Job: the cross bar of a folding lifting bail on an underwater vehicle. The davit's hook and the tether's grip both pull on it.

Two flat straps, 8 mm thick and 18 mm wide, hold it. Their inner faces are 52.6 mm apart, and each has a 6.6 mm hole on the bar's axis, 8 mm from the strap's end. Don't let the bar stand out past the straps' edges, where it would catch lines.

Worst load is 2,400 N in the middle of the span, square to the bar, repeated at each launch. The bail is taken apart for inspection, so the straps must come off. Salt water and wet decks; 120 a year.

This is a short beam. As if simply held at both straps, the moment is 2,400 × 52.6 / 4 = 31,600 N mm. A 16 mm square bar has 16³ / 6 = 683 mm³, so it sees 46 MPa, far under the yield of 316. It also stays inside the 18 mm straps.

Drawn square bar needs sawing to 52.6 mm, tapping, and its four long edges milled to a 2 mm radius, because it is sold with nearly sharp corners that would chafe a rope grip. Its flat ends seat squarely on the straps.

Each end is tapped M6 on the axis, 15 mm deep. A 20 mm screw through the 8 mm strap uses 12 mm of that. With their core holes the two threads leave 18.6 mm of solid bar in the middle, where the moment is greatest. If the strap's grip slips, each screw carries 1,200 N on 20 mm², or 60 MPa in shear.

The part in CadQuery (millimetres):

```python
"""Eye bar."""

import cadquery as cq

PITCH = {2.5: 0.45, 3: 0.5, 4: 0.7, 5: 0.8, 6: 1, 8: 1.25, 10: 1.5, 16: 2}
BAR_EDGE = 2  # radius milled on the four long edges
POST_W = 50
STRAP_GAP = 1.3
BAR_A = 16


def tapped_hole(body, face, d, depth):
    """A blind thread, with its core hole two pitches deeper."""
    core = round(d - PITCH[d], 1)
    return body.faces(face).workplane().cboreHole(core, d, depth, depth + 2 * PITCH[d])


length = POST_W + 2 * STRAP_GAP
bar = (
    cq.Workplane("XY")
    .box(BAR_A, BAR_A, length, centered=(True, True, False))
    .edges("|Z")
    .fillet(BAR_EDGE)
)
for end in ("<Z", ">Z"):
    bar = tapped_hole(bar, end, 6, 15)

result = bar
```
